- A motor harness, 16 mm across with a braided jacket, runs through a drone's arm tube. It slides 84 mm each time the arm folds. This part keeps it from chafing.
- Tube: 48 mm inside, 560 mm long. Datum: its inner end, which has a bare sawn edge.
- An 8 mm bolt crosses the tube's axis at 150 mm, and 8 mm rods cross at 444 and 472 mm, all parallel.
- A metal insert round the bolt leaves a way 19.2 mm wide beside it, centred 14.5 mm off the tube's axis.
- Past the last rod the harness must be free to bend toward the middle of the tube.
- No load but the harness's own rubbing. Dry, with some dust.
- 640 a year.

The harness has to slip past three cross members without finding an edge, so a smooth straight pipe beside them does the job. The way past the bolt allows 19.2 mm. I take 19 mm outside with a 0.5 mm wall, which leaves 18 mm inside and 2 mm of play round the harness. Lying against the tube's wall, the pipe clears the rods by 1 mm.

Its length is 490 mm. It stands 4 mm out of the tube's inner end, so the harness never touches the sawn edge there, and it ends 10 mm beyond the face of the last rod. The last 74 mm of the tube stay open for the harness to swing to the middle.

Nylon (PA6) slides well on a braid and isn't worn through quickly. Stock nylon tube of this diameter has a thicker wall, so this one is extruded to order, 314 m a year, and sawn to length. A spot of glue holds it.

The harness bends over both ends as it slides, and a square sawn edge there would chafe the braid. So the edge of the bore is deburred and rounded by 0.3 mm at both ends before the liner is fitted. That leaves 0.2 mm of the wall's end flat.

The part in build123d (millimetres):

```python
"""Harness liner."""

from functools import cache
from build123d import *

LINER_D = 19
LINER_WALL = 0.5
LINER_L = 490
LINER_ROUND = 0.3  # on the bore's edge at both ends, where the harness bends over it
X = Vector(1, 0, 0)
UPRIGHT = (Align.CENTER, Align.CENTER, Align.MIN)


def drill(points, way, d, depth):
    with Locations(*[Plane(Vector(p), z_dir=way) for p in points]):
        Cylinder(d / 2, depth, align=UPRIGHT, mode=Mode.SUBTRACT)


def tube(d, wall, length, cross_holes=()):
    with BuildPart() as piece:
        with BuildSketch():
            Circle(d / 2)
            Circle(d / 2 - wall, mode=Mode.SUBTRACT)
        extrude(amount=length)
        for z, hole_d in cross_holes:
            drill([(d / 2, 0, z)], -X, hole_d, d)
    return piece.part


@cache
def make_harness_liner():
    """The harness slides in it, past the root bolt and both tie rods. z = 0 is the liner's inner end, 4 mm outside the arm tube's."""
    with BuildPart() as liner:
        add(tube(LINER_D, LINER_WALL, LINER_L))
        fillet(liner.edges().filter_by(GeomType.CIRCLE).group_by(SortBy.RADIUS)[0], LINER_ROUND)
    return liner.part


result = make_harness_liner()
```
